- This part holds the electronics hull of an underwater vehicle between two side plates, keeps the cable plugs in the hull's front cap, and takes the tether's pull.
- Datum: the hull's axis. Plates' inner faces are 39 mm to each side, with pockets 2.5 deep, 10.2 x 16.2 high, on the axis, and tapping screws 15 above and below it.
- Cap: M3 bolts on radius 30.5 at 0, 40, 140, 180, 220 and 320 degrees. Eight ports sit on radius 17, every 45 degrees. Seven hold plugs with flanges 12.5 across, flush with the cap, and heads 9 across. The bottom one holds a sensor 11.5 across.
- Tether block, on the hull side: two M3 bolts, 10 each side of the middle and 40 below the axis. A 10 mm socket reaches 7.4 into the cradle there. The 4 mm tether arrives with its ends fitted.
- Pull: 300 N aft, 39 below the axis.
- Sea water; 80 a year.

One flat part can do all three jobs, so I rout it from 10 mm polypropylene sheet and drill its edges in a jig.

The middle is open to radius 17.5, so the cables pass. Round notches of 9.4 let the plugs' heads through, and the teeth left between them lie over the flanges. No plug needs a nut of its own.

A web reaches 48 below the axis for the tether block. Its slot, 6 wide, is open at the bottom, because a tether with fitted ends cannot be threaded through. A pocket 12 across and 7.7 deep clears the socket.

The pull tries to fold the web back. At 10 below the axis the notches leave 41 of width: 300 x 29 / (41 x 10² / 6) = 13 MPa, against about 30 for polypropylene. The tenons, 16 high, then pass the twist to the plates together with the screws.

The part in build123d (millimetres):

```python
"""Hull cradle. The origin is on the hull's axis, in the face away from the hull; x points to starboard, y up, z aft.
AXIS_Z, ANCHOR_BOLT_Z and STOP_POCKET_Z are heights in the vehicle."""

from math import cos, pi, radians, sin
from build123d import *

SIDES = (-1, 1)  # port, starboard
AXIS_Z = 92  # hull, camera and horizontal thrusters
PLATE_Y = 39
MEMBER_T = 10  # cross members
PUSH_HEAD_D = 9
PILOT_D, PILOT_DEPTH = 2.2, 12  # for ST2.9 tapping screws
HULL_SCREW = 15
TENON_L = 2.5
TENON_NOTCH = 2.2
HULL_TENON = (0, 16)
ANCHOR_BOLT_Y = 10
ANCHOR_BOLT_Z = 52
TETHER_SLOT = 6
STOP_POCKET_Z, STOP_POCKET = 53.6, (12, 7.7)  # in the hull cradle: diameter, depth
HULL_BOLT_R = 30.5
CAP_BOLT_ANGLES, CAN_BOLT_ANGLES = (0, 180), (40, 140, 220, 320)
CAP_LUG_ANGLES = sorted(CAP_BOLT_ANGLES + CAN_BOLT_ANGLES)
PORT_R = 17
RING_PORTS = ("tether", "lift", "port", "port lamp", "depth", "starboard lamp", "starboard", "camera")  # from the top, over port
PORTS = {name: (PORT_R * sin(2 * pi * k / len(RING_PORTS)), PORT_R * cos(2 * pi * k / len(RING_PORTS))) for k, name in enumerate(RING_PORTS)}


def polar(r, angle):
    return r * cos(radians(angle)), r * sin(radians(angle))


def rounded(corners):
    """A polygon of (x, y, corner radius)."""
    area = sum(a[0] * b[1] - a[1] * b[0] for a, b in zip(corners, corners[1:] + corners[:1]))
    with BuildSketch() as sketch:
        Polygon(*[c[:2] for c in (corners if area > 0 else corners[::-1])], align=None)
        for x, y, r in corners:
            if r:
                fillet(sketch.vertices().sort_by_distance((x, y, 0))[0], r)
    return sketch.sketch


def both_sides(corners):
    return corners + [(-x, y, r) for x, y, r in reversed(corners)]


def tenoned(outline, middle, width, shoulders=SIDES):
    """A cross member's outline with a tenon at each end; a round notch in each shoulder lets the cutter finish its cheek."""
    with BuildSketch() as sketch:
        add(outline)
        with Locations(*[(side * PLATE_Y, middle) for side in SIDES]):
            RectangleRounded(2 * TENON_L, width, 0.6)
        with Locations(*[(side * PLATE_Y, middle + up * (width / 2 + TENON_NOTCH)) for side in SIDES for up in shoulders]):
            Circle(TENON_NOTCH, mode=Mode.SUBTRACT)
    return sketch.sketch


ON_BASE = (Align.CENTER, Align.CENTER, Align.MIN)


def drill(at, along, d, depth, thread=None, thread_depth=None):
    """A hole from a point; a tapped one is drawn at its major diameter as deep as the thread."""
    with Locations(Plane(at, z_dir=along)):
        Cylinder(d / 2, depth, align=ON_BASE, mode=Mode.SUBTRACT)
        if thread:
            Cylinder(thread / 2, thread_depth or depth, align=ON_BASE, mode=Mode.SUBTRACT)


def edge_pilots(places, depth=PILOT_DEPTH, edge=PLATE_Y):
    """Pilot holes in both edges of a cross member, at (height, depth in the sheet)."""
    return [((side * edge, y, z), (-side, 0, 0), PILOT_D, depth + edge - PLATE_Y) for side in SIDES for y, z in places]


HULL_CRADLE_HOLES = edge_pilots([(side * HULL_SCREW, MEMBER_T / 2) for side in SIDES])

slot, top, arm = TETHER_SLOT / 2, STOP_POCKET_Z - AXIS_Z + 3.5, 24.5
corners = [(slot, top, 2.5), (slot, -48, 1), (17, -48, 4), (29, -arm, 5), (PLATE_Y, -arm, 1), (PLATE_Y, arm, 1), (20, arm, 5), (11, 30, 8)]
with BuildPart() as part:
    extrude(tenoned(rounded(both_sides(corners)), *HULL_TENON), MEMBER_T)
    Hole(PORT_R + 0.5)
    for name, (y, z) in PORTS.items():  # notches for the plugs' heads; the teeth between them lie over their flanges
        with Locations((-y, z)):
            Hole(6 if name == "depth" else PUSH_HEAD_D / 2 + 0.2)
    with Locations(*[polar(HULL_BOLT_R, a) for a in CAP_LUG_ANGLES], *[(side * ANCHOR_BOLT_Y, ANCHOR_BOLT_Z - AXIS_Z) for side in SIDES]):
        Hole(3.4 / 2)
    drill((0, STOP_POCKET_Z - AXIS_Z, MEMBER_T), (0, 0, -1), *STOP_POCKET)
    for hole in HULL_CRADLE_HOLES:
        drill(*hole)

result = part.part
```
